- Where an encoder lead leaves a motor's cover, water must enter neither along the lead nor under the plastic outlet that holds it.
- Datum: the cover's flat face, on the lead's axis; z outward, y across.
- Cover: 7.2 mm hole with a 10 mm recess, filled flush by a ferrule's flange of 9.5 mm.
- Outlet: underside 13 x 24 mm, corners of 2.5 mm, held at z 1.2 by two feet, 5.4 mm across, at y ±9. Round the lead it has a pocket, 10 mm across at the mouth, 9.6 at its floor, 3 mm deep. Four hollows core the underside, each 2 mm in x and 5 in y with corners of 0.8 mm, centred at x ±4, y ±7.2.
- Lead: 6 mm round.
- Screws pass through the feet into blind holes.
- Oil mist, IP55. 20,000 a year.

There are two leak paths, along the lead and under the outlet. One moulded piece of nitrile rubber closes both, with no joint between a gasket and a bush.

The flat part follows the outlet's outline and is 1.5 mm thick. The feet let it be squeezed to 1.2 mm, a fifth, however hard the screws are turned.

The bush on top is 10.6 mm across at its root and 10.2 at its end, 0.6 mm more than the pocket. Its 2.3 mm wall is thus pressed 0.3 mm inward onto the 6 mm lead.

Since the screw holes are blind, the screws need no seal. The sheet simply has slots 5.8 mm wide round the feet, open to the sides. Between slot and ferrule recess the land is 1.1 mm wide. Under the outlet's four hollows nothing presses the sheet down, and they begin only 0.1 mm beside the slots, so water can get that far. The narrowest pressed land is therefore between hollow and ferrule recess: √(3.8² + 5.5²) - 0.8 - 5 = 0.9 mm. It runs unbroken round the recess.

The part in CadQuery (millimetres):

```python
"""Outlet seal."""

import cadquery as cq

OUTLET_SCREW_Y = 9
OUTLET_L = 13
OUTLET_W = 24
LEAD_SEAL_T, LEAD_SEAL_GAP, SEAT_FOOT_D = 1.5, 1.2, 5.4  # under the outlet: as moulded, as its feet let it be squeezed
ENCODER_D = 6
ENCODER_BUSH_D = 10
ENCODER_BUSH_H = 3
OUTLET_SCREWS = [(0, way * OUTLET_SCREW_Y) for way in (-1, 1)]

bush = cq.Workplane(
    obj=cq.Solid.makeCone(
        ENCODER_BUSH_D / 2 + 0.3,
        ENCODER_BUSH_D / 2 + 0.1,
        ENCODER_BUSH_H,
        pnt=cq.Vector(0, 0, LEAD_SEAL_GAP),
    )
)

seal = (
    cq.Workplane("XY")
    .rect(OUTLET_L, OUTLET_W)
    .extrude(LEAD_SEAL_T)
    .edges("|Z")
    .fillet(2.5)
    .pushPoints([(x, y * (1 + 2 / OUTLET_SCREW_Y)) for x, y in OUTLET_SCREWS])
    .slot2D(4 + SEAT_FOOT_D + 0.4, SEAT_FOOT_D + 0.4, 90)
    .cutBlind(LEAD_SEAL_T)
    .union(bush)
    .faces(">Z")
    .workplane(origin=(0, 0, 0))
    .hole(ENCODER_D)
)

result = seal
```
